Support for the free end of a belt drive's motor pulley, and a guard over it.

- Datum: the mounting face of a motor flange, on the pulley's axis; distances run rearward.
- The flange has a centring ring, 46 across, that stands 2.5 proud, and an outside of 58. Three M3 screws pass through on a 52 circle at 0, 135 and 225°; 0° points to the driven spindle.
- The pulley is 43 across its flanges and ends at 28.5. Its inner bearing, centred at 19, runs on a pressed-in stub, which is 12 across where this part holds it.
- Belt: 16 wide, centred at 18, its back 20.4 from the axis. Both runs leave toward the spindle, between 18.2 and 20.4 above and below the axis.
- The spindle's round cover begins 30.5 from the axis. To tension the belt, flange, motor and this part slide as one, up to 0.65 either way along the line to the spindle.
- Belt pull: 400 N in a jam. Grit must fall out. 30 a year.

A cup does both jobs: its floor holds the stub and its wall covers the pulley. It is turned from S235, with the 46 centring bore and the 12 stub seat cut in one set-up, so the stub lines up with the motor.

The cup is 58 across and 36 long with a 6 floor. It clears the pulley's end by 1.5, the belt's back by 2.6 and the spindle's cover by 1.5, or by 0.85 with the drive slid fully inward.

Toward the spindle, two corners are milled away for the belt's runs. The lower one also lets grit drop out. Between them stays a tongue 26 wide, which carries the third screw and keeps 5 from the belt's teeth.

In a jam, 400 N at 19 from the flange tilts the cup with 7.6 N m. The two far screws resist it 47 from the near edge, with 160 N between them.

CAD program (FreeCAD, mm):

```python
"""Pulley carrier. Holds the stub on which the motor's pulley runs, and covers that pulley's nips.

The floor's outer face lies on z = 0, and z runs forward to the motor flange's mounting face at 36; x points to the spindle and y up.
"""

import math
import FreeCAD as App
import Part
from FreeCAD import Vector

CLEAR = {3: 3.4, 4: 4.5, 5: 5.5, 6: 6.6, 8: 8.5}
EDGE = 0.5  # usual chamfer
HOUSING_BACK = -12
PLATE_T = 6
PLATE_BACK = HOUSING_BACK + PLATE_T
FLANGE_RIM = 2
CARRIER_BACK, CARRIER_BORE, CARRIER_END = 32, 46, 6
CARRIER_NOTCH, CARRIER_NOTCH_R = (2, 13), 5.5  # corners of the ways for the belt's two runs; grit falls out of the lower one
STUB_D = 12
CAN_D = 58
CAN_SCREWS = [(26 * math.cos(math.radians(a)), 26 * math.sin(math.radians(a))) for a in (0, 135, 225)]


def turned(*corners):
    """Half section about Z through corners (diameter, z), or (diameter, z, chamfer)."""
    points = [Vector(d / 2, 0, z) for d, z, *_ in corners]
    outline = []
    for i, (d, z, *size) in enumerate(corners):
        p = points[i]
        if size:
            for q in (points[i - 1], points[(i + 1) % len(points)]):
                outline.append(p + (q - p).normalize() * size[0])
        else:
            outline.append(p)
    return Part.Face(Part.makePolygon(outline + [outline[0]]))


CARRIER_L = CARRIER_BACK - PLATE_BACK - FLANGE_RIM

section = turned((STUB_D, 0, 0.3), (CAN_D, 0, 0.3), (CAN_D, CARRIER_L, 0.3), (CARRIER_BORE, CARRIER_L, EDGE), (CARRIER_BORE, CARRIER_END), (STUB_D, CARRIER_END))
carrier = section.revolve(Vector(0, 0, 0), Vector(0, 0, 1), 360)

notch = Part.makeBox(CAN_D, CAN_D, CARRIER_L, Vector(CARRIER_NOTCH[0], CARRIER_NOTCH[1], 0))
notch = notch.makeFillet(CARRIER_NOTCH_R, [e for e in notch.Edges if e.BoundBox.ZLength > CARRIER_L / 2])
carrier = carrier.cut(notch)
carrier = carrier.cut(notch.mirror(Vector(0, 0, 0), Vector(0, 1, 0)))

for x, y in CAN_SCREWS:
    carrier = carrier.cut(Part.makeCylinder(CLEAR[3] / 2, CARRIER_L, Vector(x, y, 0)))

result = carrier.removeSplitter()
Part.show(result)
```
